Behind the electrics of our dispensing machine is an opening that needs a removable cover, 120 a year. The trouble is a row of colour pots right behind it that should stay put.

Zero is the hood's rear face, the centreline, and the top edge of the pots' shelf. The opening runs 490 mm to each side, from 25 to 208 high. Above it is a flush rail with rubber grommets that begin at 223. M4 threads wait 508 mm to each side, at heights 160 and 195. The pots' lids are 13 mm behind the face, at heights from 110 to 137, with hose fittings on top up to 151. Lower down the pots are 18 mm away. An earth lead about 350 mm long bolts to the cover's inside with an M4 screw that stands 6 mm proud. Dust only, no hosing.

A cover that swings or pulls straight back would need the pots moved. This one comes out by 6.5 mm, enough for the earth screw to clear the hood, and then slides sideways, so it must be thin and lie on the hood's face. The earth lead is too short to go along and is undone on the way: unplug the machine, wait as long as the servo drives' labels say for their capacitors to discharge, slide the cover 250 mm to the machine's right, and a flat hand reaches the lead's nut through the gap that this uncovers above the pots' fittings, 215 mm wide and 57 high.

It is 2 mm DC01, 1,050 mm wide, from 1 to 215 high, and laps the opening all round. Four 4.5 mm holes sit at the given threads, all above the lids and fittings, where a key can reach them.

A flat sheet of that length would flap, so both long edges are folded outward by 10 mm. Pulled out by 6.5, the lower lip reaches 16.5 mm, just inside the pots at 18. The flat middle reaches 8.5 mm, clear of the lids at 13. Outward lips also let the inner face lie flat on the hood. A fifth hole takes the earth screw. The lower edge has no screws and relies on its lip.

CAD program (CadQuery, mm):

```python
"""Lower door. Lies on the hood's back, with its screws above the pots' lids, and slides out sideways between hood and pots.

x runs from the centreline to the machine's left, y up, with the shelf's top edge at 1060, and z from the hood's face toward the pots.
"""

import cadquery as cq

SIDES = (-1, 1)  # right, left
SHEET = 2
SLIDE_DOOR, SLIDE_DOOR_LIP, SLIDE_DOOR_SCREWS = ((-525, 525), (1061, 1275)), 10, [(s * 508, z) for s in SIDES for z in (1220, 1255)]
DOOR_EARTH_Y = 420
CLEAR = {3: 3.4, 4: 4.5, 5: 5.5, 6: 6.6, 8: 9, 10: 11}
COVER_EARTHS = {"Lower door": (DOOR_EARTH_Y, 1235)}

(left, right), (low, high) = SLIDE_DOOR
width, height = right - left, high - low

inside = (
    cq.Workplane("XY", origin=(left, low + SHEET, SHEET))
    .box(width, height - 2 * SHEET, SLIDE_DOOR_LIP, centered=False)
    .edges("|X and <Z")
    .fillet(SHEET)
)
holes = (
    cq.Workplane("XY")
    .pushPoints([*SLIDE_DOOR_SCREWS, COVER_EARTHS["Lower door"]])
    .circle(CLEAR[4] / 2)
    .extrude(SHEET)
)
door = (
    cq.Workplane("XY", origin=(left, low, 0))
    .box(width, height, SLIDE_DOOR_LIP, centered=False)
    .edges("|X and <Z")
    .fillet(2 * SHEET)
    .cut(inside)
    .cut(holes)
)

result = door
```
